- Purpose: the hand crank that raises a drill press's table.
- Datum: the housing's boss face, distances outward along the shaft.
- Shaft: 16 mm, ends at 23 mm, with a 6 mm cross hole at 12 mm. The crank also bears on the boss face and takes up to 6.8 kN of inward thrust there.
- Obstacle: the table's rear edge lies 124 mm from the shaft's axis. When tilted, its corner swings out to 135 mm from the datum. The crank must pass it at full turn.
- Handle: runs on a shoulder screw with 13 mm of M8 thread, parallel to the shaft. The hand's centre is 40 mm outside the screw's seat.
- Lifting takes 6.4 N·m and should need no more than 60 N. Worst push 200 N.
- Knocks, oil, chips. 1,500 a year.

Sixty newtons at 6.4 N·m needs at least 107 mm of radius. I take 127 mm, which brings the hand force to 50 N.

At that radius the end of the crank passes the table, so the handle's seat stands 165 mm out. The eye is 16 mm thick at its rim, and its slightly domed inner face clears the tilted corner by 12 mm. One straight arm leans from hub to eye.

A 200 N push bends the arm at the hub with about 200 x 213 = 42,600 N·mm. The oval there is 20 mm deep in the direction of the push: 42,600 / 518 = 82 MPa. The arm tapers to 16 mm at the eye, where the moment is small.

Ductile iron casts this shape in one piece and bends rather than snaps when knocked. Hub face and eye face are milled parallel. Then the hub is reamed to 16 mm and cross-drilled, and the eye is tapped M8.

The model, in FreeCAD:

```python
"""Crank."""

import FreeCAD as App
import Part
from FreeCAD import Vector

WORM_SHAFT = 16
CRANK_R = 127
CRANK_OFFSET = 165
CRANK_HUB = (28, 23)
CRANK_EYE = (24, 16)


def turned(outside, x=0):
    """Revolves about z. The list is (diameter, z) from the bottom up."""
    points = [Vector(x + d / 2, 0, z) for d, z in outside]
    profile = Part.Face(Part.makePolygon(points + points[:1]))
    return profile.revolve(Vector(x, 0, 0), Vector(0, 0, 1), 360)


def cross_hole(across, z, d, angle=0):
    """A hole for a spring pin through a round on the z axis."""
    hole = Part.makeCylinder(d / 2, across + 2, Vector(-across / 2 - 1, 0, z), Vector(1, 0, 0))
    return hole.rotated(Vector(0, 0, 0), Vector(0, 0, 1), angle)


def ellipse(x, z, half_width, half_height):
    """An upright ellipse across the x axis, higher than it is wide."""
    curve = Part.Ellipse(
        Vector(x, 0, z + half_height), Vector(x, -half_width, z), Vector(x, 0, z)
    )
    return Part.Wire(curve.toShape())


CRANK_PIN = (12, 6, 90)

hub_d, hub_length = CRANK_HUB
eye_d, eye_length = CRANK_EYE
eye_bottom = CRANK_OFFSET - eye_length

hub = turned([(0, 0), (hub_d, 0), (hub_d, hub_length), (0, hub_length + 2)])
eye = turned([(0, eye_bottom - 2), (eye_d, eye_bottom), (eye_d, CRANK_OFFSET), (0, CRANK_OFFSET)], CRANK_R)
arm = Part.makeLoft(
    [ellipse(6, 12, 10, 10.5), ellipse(CRANK_R - 5, CRANK_OFFSET - 10, 8, 8.5)],
    True,
)

shaft_bore = Part.makeCylinder(WORM_SHAFT / 2, hub_length + 3)
handle_bore = Part.makeCylinder(8 / 2, eye_length + 5, Vector(CRANK_R, 0, CRANK_OFFSET), Vector(0, 0, -1))

result = (
    hub.fuse(eye)
    .fuse(arm)
    .cut(shaft_bore)
    .cut(handle_bore)
    .cut(cross_hole(hub_d, *CRANK_PIN))
    .removeSplitter()
)
Part.show(result)
```
